- Takes torque from the last gear of a small gearbox to a clutch outside it, at 14.5 rpm.
- Datum: outer face of the first bush. Positive runs into the gearbox.
- Bushes: 4 mm bore, at 0 to 6 and 24 to 30 mm.
- Gear and clutch plate are each driven by a 1.5 x 12 mm cross pin lying in their slots, centred at 18.6 and −2.1 mm.
- A cam turns freely on the shaft from −5.4 to −12.5 mm.
- A 22 N spring presses the cam towards the plate. Its washer's outer face lies at −27.7 mm and must be held there.
- The shaft must not slide inwards out of the second bush, whose outer face is at 30 mm.
- Torque up to 0.31 N m. Side load at −10.6 mm: 9 N in use, about 40 N in a jam.
- 10,000 a year.

Two bushes, two cross pins and a spring all locate on this shaft, yet it can stay a plain rod. It is 62.7 mm long and ground to 3.95 mm, which gives 0.05 mm of play in the bushes.

Two rolled grooves, 3.2 mm across the floor and 0.7 mm wide, take snap-on clips. One holds the washer and the other bears outside the second bush. The spring's 22 N closes within the shaft, between clip and cross pin, and doesn't load the gearbox.

The 1.55 mm holes let the pins slip in by hand. The one at −2.1 mm is the weak section: 40 N × 8.5 mm = 340 N mm on about 2 mm³ gives 170 MPa in a jam, against roughly 300 MPa yield for drawn C10C. In use it sees about 40 MPa. I head the blank from wire, drill it in a jig, and grind it centreless last, so that no burr is left to score the bushes.

The part in CadQuery (millimetres):

```python
"""Output shaft. The outer face of the first bush, the brief's datum, lies at Z = 18; +Z runs into the gearbox."""

import cadquery as cq

PIN_CHAMFER = 0.4
SHAFT_D, SHAFT_PLAY, SHAFT_ENDS, CLIP_LEVELS = 4, 0.05, (-12.5, 50.2), (-10.4, 48.1)
CROSS_PIN_LEVELS = (15.9, 36.6)
CROSS_HOLE = 1.55
CLIP_GROOVE_D, CLIP_GROOVE = 3.2, 0.7  # DIN 6799 3.2


def rod(d, start, end, bevel):
    return (
        cq.Workplane("XY", origin=(0, 0, start))
        .circle(d / 2)
        .extrude(end - start)
        .faces("<Z or >Z")
        .edges()
        .chamfer(bevel)
    )


def groove(d, start, width):
    """The ring to cut away for a clip groove of bottom diameter d."""
    return cq.Workplane("XY", origin=(0, 0, start)).circle(d).circle(d / 2).extrude(width)


shaft = rod(SHAFT_D - SHAFT_PLAY, *SHAFT_ENDS, PIN_CHAMFER)
for level in CLIP_LEVELS:
    shaft = shaft.cut(groove(CLIP_GROOVE_D, level, CLIP_GROOVE))

cross_holes = (
    cq.Workplane("YZ")
    .pushPoints([(0, level) for level in CROSS_PIN_LEVELS])
    .circle(CROSS_HOLE / 2)
    .extrude(SHAFT_D, both=True)
)

result = shaft.cut(cross_holes)
```
